- Job: side member of a small tracked vehicle. It carries two road wheels and guides the rear idler's axle as the track is tensioned.
- Datum: x rearward from the vehicle's middle, z up from the floor.
- Inboard: lies along the chassis' flat side wall.
- Wheel hanger, on the outside: two M6 bolts at x = -48.5 and 72.5, z = 96, which go on through the chassis wall.
- Idler axle: 16 mm, crosswise, at x = 213, z = 100; moves from -5 to +15 mm in x.
- Axle carrier: a block 25.6 wide and 34.8 high, centred at z = 107, slides inside.
- M8 tension screw: along x at z = 115. Its collar, 16 across and 8 long, is dropped in from above, just ahead of the rear end.
- Ends: at the rear a 4 mm plate, welded on, which takes the tension screw's pull; at the front a push-in plastic plug.
- Loads: 690 N per wheel on rough ground; 1.2 kN forward at the axle.
- Room: x from -141 to 260, z from 60 to 150.
- Mud and water; 400 a year.

The part must be both a beam and a slideway, and a rectangular tube is both. A 40 x 30 x 2 mm tube in S235 is 36 x 26 mm inside, so the block has 1.2 mm of play upward and 0.4 mm across. A bent channel would need a second piece to close it.

The tube is sawn to 362 mm, from x = -107 to 255. The axle's slot is 17 mm high with 20 mm between its end centres, which gives the 16 mm axle its whole travel. It is milled through both side walls in the same set-up as the two 6.6 mm bolt holes, so they stay in line.

The top wall is opened at the rear end, 14 mm long and 18 mm wide, for the 16 mm collar. The side walls stay whole there. The window's inner corners are rounded to 5.5 mm, so an ordinary end mill cuts them.

An 8 mm hole through the middle of the bottom wall at x = 150 drains the tube. The ends are closed, and the slot's lower edge is 2.5 mm above the inside of the bottom wall, so without the hole water stands that deep in it. It is drilled before the tube is painted.

The part in CadQuery (millimetres):

```python
"""Beam. x is the vehicle's; y = 0 and z = 0 are the tube's middle, which lies 107 above the floor."""

import cadquery as cq

CLEAR = {3: 3.4, 4: 4.5, 5: 5.5, 6: 6.6, 8: 9, 16: 17}  # clearance holes
TRACK_T = 6
CLEAT_H = 16
TRACK_FLOOR = CLEAT_H + TRACK_T  # the face that the wheels run on
IDLER_X = 213
IDLER_D = 156
IDLER_Z = TRACK_FLOOR + IDLER_D / 2
AXLE_D = 16
TENSION = (-5, 15)
AXLE_SLOT, AXLE_SLOT_X = (TENSION[1] - TENSION[0], AXLE_D + 1), IDLER_X + sum(TENSION) / 2
COLLAR_WINDOW = (14, 18, 5.5)
WHEEL_XS = (-48.5, 72.5)
BEAM_W, BEAM_H, BEAM_WALL, BEAM_R, BEAM_Z, BEAM_FRONT, BEAM_REAR = 30, 40, 2, 4, 107, -107, 255
SADDLE_BOLTS = [(x, 96) for x in WHEEL_XS]  # through wheel hanger, beam and chassis wall
DRAIN_X, DRAIN_D = 150, 8


def shifted(origin, points):
    return [(origin[0] + x, origin[1] + y) for x, y in points]


def tube(plane, width, height, wall, r, length):
    outer = cq.Workplane(plane).rect(width, height).extrude(length).edges("|X").fillet(r)
    inner = (
        cq.Workplane(plane)
        .rect(width - 2 * wall, height - 2 * wall)
        .extrude(length)
        .edges("|X")
        .fillet(r - wall)
    )
    return outer.cut(inner)


beam = tube(
    cq.Plane.named("YZ", origin=(BEAM_FRONT, 0, 0)),
    BEAM_W, BEAM_H, BEAM_WALL, BEAM_R, BEAM_REAR - BEAM_FRONT,
)

# the idler's axle slides here
axle_slot = (
    cq.Workplane("XZ")
    .center(AXLE_SLOT_X, IDLER_Z - BEAM_Z)
    .slot2D(sum(AXLE_SLOT), AXLE_SLOT[1])
    .extrude(BEAM_W, both=True)
)

# the tension screw's collar goes in here
collar_window = (
    cq.Workplane("XY")
    .center(BEAM_REAR, 0)
    .rect(2 * COLLAR_WINDOW[0], COLLAR_WINDOW[1])
    .extrude(BEAM_H)
    .edges("|Z")
    .fillet(COLLAR_WINDOW[2])
)

saddle_holes = (
    cq.Workplane("XZ")
    .pushPoints(shifted((0, -BEAM_Z), SADDLE_BOLTS))
    .circle(CLEAR[6] / 2)
    .extrude(BEAM_W, both=True)
)

# drain, through the bottom wall only
drain = (
    cq.Workplane("XY", origin=(DRAIN_X, 0, -BEAM_H / 2))
    .circle(DRAIN_D / 2)
    .extrude(BEAM_H / 2, both=True)
)

result = beam.cut(axle_slot).cut(collar_window).cut(saddle_holes).cut(drain)
```
